This plate closes a vacuum gate valve's case and carries its mechanism, so that both lift off for new seals; 400 are made a year. From the centre of the joint face, x lengthwise, the 127 x 70 mm body flange has a 98 x 34.4 mm mouth, M6 threads at x 0 and ±45, y ±27 and at x ±57.5, y 0, and 4 mm dowels standing 4.5 mm out at x ±30, y −27; on the far side are a 3 mm backing plate and, at x 26.5, a drive tube of 38 mm outside and 32 mm bore, while a linkage anchor is held by M4 screws reaching 4.5 mm in at x 43.5, y ±12. A 2.62 mm O-ring seals 1e-8 mbar, is baked at 150 °C and must be reachable by helium from outside, and a hard twist pulls the tube outward and the anchor, at x 41.5, inward with up to 3.8 kN each.

Sealing, and two opposite pulls 15 mm apart, shape this plate. I mill it from 304, 10 mm thick. The pulls make a moment of 3,800 × 15 = 57 N·m. Across the tube's opening, even with the groove's 2 mm taken off everywhere, that gives 57,000 / ((70 − 34) × 8² / 6) = 148 MPa.

The O-ring groove is 3.4 mm wide and 2 mm deep, so the ring is squeezed 0.62 / 2.62 = 24% when the faces meet. It runs round the mouth and inside all the screws. An 8 mm wide, 1.2 mm deep notch at each end leads helium to the ring's outer side.

A 38.1 mm socket, 1 mm deep, centres the tube. The hole through it is 34 mm, which leaves 1 mm of the tube's foot showing for a seal weld from the vacuum side. The M4 holes are blind and stop 2.8 mm short of the outer face, so they open no leak. The M6 holes are 6.6 mm and the dowel holes 4.1 mm.

CAD program (FreeCAD, mm):

```python
"""Bonnet plate."""

import FreeCAD as App
import Part
from FreeCAD import Vector

EDGE, WELD_FIT = 0.5, 0.1
BEAD = 1  # width of the tube's foot left bare for the seal weld
PLATE_L = 127
PLATE_W = 70
PLATE_R = 3
BONNET_T = 10
SCREW_CLEAR = 6.6
BONNET_HOLES = [(u, v) for u in (-45, 0, 45) for v in (-27, 27)] + [(-57.5, 0), (57.5, 0)]
NOTCH_W, NOTCH_H = 8, 1.2
DOWELS = [(-30, -27), (30, -27)]
DOWEL_CLEAR = 4.1
SEAL_L = 103
SEAL_W = 40
SEAL_R = 7
SEAL_GROOVE_W = 3.4
SEAL_GROOVE_H = 2
TUBE_SOCKET_H = 1
STEM_Z = 26.5
TUBE_D = 38
TUBE_BORE = 32
THROAT_D = TUBE_BORE + 2 * BEAD
ANCHOR_Z = 41.5
BASE_HOLES = [(2, -12), (2, 12)]
BASE_SCREW_D = 4
BASE_PITCH, BASE_TAP_H, BASE_DRILL_H = 0.7, 6, 7.2


def disc(d, start, end, x=0, y=0):
    """A cylinder along z, from start to end."""
    return Part.makeCylinder(d / 2, end - start, Vector(x, y, start))


def rounded_block(length, width, radius, height):
    """A block centred on the z axis, with its upright edges rounded."""
    block = Part.makeBox(length, width, height, Vector(-length / 2, -width / 2, 0))
    upright = [e for e in block.Edges if e.BoundBox.ZLength > height / 2]
    return block.makeFillet(radius, upright)


plate = rounded_block(PLATE_L, PLATE_W, PLATE_R, BONNET_T)
rims = [e for e in plate.Edges if e.BoundBox.ZLength < BONNET_T / 2]
plate = plate.makeChamfer(EDGE, rims)

# O-ring groove
groove = rounded_block(
    SEAL_L + SEAL_GROOVE_W, SEAL_W + SEAL_GROOVE_W, SEAL_R + SEAL_GROOVE_W / 2, SEAL_GROOVE_H
).cut(
    rounded_block(
        SEAL_L - SEAL_GROOVE_W, SEAL_W - SEAL_GROOVE_W, SEAL_R - SEAL_GROOVE_W / 2, SEAL_GROOVE_H
    )
)
plate = plate.cut(groove)

# leak-test notches lead helium to the O-ring
notch_l = (PLATE_L - SEAL_L) / 2
for x in (-PLATE_L / 2, SEAL_L / 2):
    plate = plate.cut(Part.makeBox(notch_l, NOTCH_W, NOTCH_H, Vector(x, -NOTCH_W / 2, 0)))

holes = [disc(SCREW_CLEAR, 0, BONNET_T, x, y) for x, y in BONNET_HOLES]
holes += [disc(DOWEL_CLEAR, 0, BONNET_T, x, y) for x, y in DOWELS]
holes.append(disc(THROAT_D, 0, BONNET_T, STEM_Z))  # the tube's foot is seal welded through here
holes.append(disc(TUBE_D + WELD_FIT, BONNET_T - TUBE_SOCKET_H, BONNET_T, STEM_Z))
for x, y in BASE_HOLES:
    holes.append(disc(BASE_SCREW_D, 0, BASE_TAP_H, ANCHOR_Z + x, y))
    holes.append(disc(BASE_SCREW_D - BASE_PITCH, 0, BASE_DRILL_H, ANCHOR_Z + x, y))
for hole in holes:
    plate = plate.cut(hole)

result = plate
Part.show(result)
```
